Rain must stay out of the electrics under the main hatch of an outdoor vehicle. This seal lies between the flat deck and the hatch's rim.

All positions are from the hatch's middle. The deck opening is 530 x 620 mm. The hatch's upright walls measure 540 x 630 outside, and its rim reaches out to 576 x 666. Walls and rim are folded from one sheet, 1.2 mm thick, and stop 3.5 mm short of each corner of the walls. That leaves an upright slit about 3 mm wide between the walls, and a notch 21.5 mm square in the rim. Twenty screw stops, 7.1 mm in diameter, hold the rim 2.5 mm above the deck. They stand at X 0, ±127.5 and ±255 on the lines Y ±325, and at Y 0, ±150 and ±300 on the lines X ±280. The rim also has 2.5 mm holes midway between the screws.

The hatch is opened often, at -10 to 40 °C. We build 60 vehicles a year.

The stops fix the gap at 2.5 mm, so the free thickness sets the squeeze. I take 4 mm closed-cell EPDM foam, which is pressed by 1.5 mm, or 37.5%. The stops, not the foam, carry the screws' force.

The seal is one closed frame, cut by laser from sheet, so there is no joint to leak. Outside it follows the rim, 576 x 666 mm, with its corners cut off by 20 mm. Inside it measures 532 x 622, which keeps it 1 mm back from the edge of the deck opening.

That makes a strip 22 mm wide. The stops pass through 7.5 mm holes placed toward its outer edge, and about 10 mm of unbroken foam remains inside them. Water that enters by a screw or by one of the rim's small holes still meets that strip.

The seal can't make the four corners tight by itself. There the rim's notches leave the foam unpressed, and rain can run through the slits between the walls, above the foam, into the deck opening. I therefore ask the hatch's designer for a 1.2 mm plate, 21.5 mm square, welded into each notch flush with the rim's underside, and a strip of the same sheet, 6 mm wide and 10 mm high, welded across each slit from the hatch's top down to the plate. All seams must be watertight, and ground flat where they meet the foam. The plate then presses the foam by the same 1.5 mm as the rim does, over 16 mm measured diagonally across the corner, so the seal needs no other shape there. Until the hatch has both plates and strips, its corners let rain in.

CAD program (build123d, mm):

```python
"""Main gasket."""

from build123d import *

SIDES = (-1, 1)  # right, left
hatch_width = 630
hatch_rim = 18
hatch_screw_out = 10
main_hatch_length = 540
hatch_pitch = 140
hatch_screw_end = 15
gasket_free = 4
hatch_stop = (7.1, 4)


def hatch_holes(length, between=0):
    """The screws round a hatch's rim, or so many places from each screw to the next."""
    def row(span):
        count = round(span / hatch_pitch) * (between + 1)
        return [(span - 2 * hatch_screw_end) * (k / count - 0.5) for k in range(count + 1) if not between or k % (between + 1)]
    return ([(x, s * (hatch_width / 2 + hatch_screw_out)) for s in SIDES for x in row(length)]
            + [(s * (length / 2 + hatch_screw_out), y) for s in SIDES for y in row(hatch_width)])


def octagon(size, cut):
    (a, b), (c, d) = (size[0] / 2, size[1] / 2), cut
    return [(a, d - b), (a, b - d), (a - c, b), (c - a, b), (-a, b - d), (-a, d - b), (c - a, -b), (a - c, -b)]


length = main_hatch_length

with BuildPart() as part:
    with BuildSketch():
        Polygon(*octagon((length + 2 * hatch_rim, hatch_width + 2 * hatch_rim), (hatch_rim + 2, hatch_rim + 2)), align=None)
        RectangleRounded(length - 8, hatch_width - 8, 14, mode=Mode.SUBTRACT)
        with Locations(*hatch_holes(length)):
            Circle(hatch_stop[0] / 2 + 0.2, mode=Mode.SUBTRACT)
    extrude(amount=gasket_free)

result = part.part
```
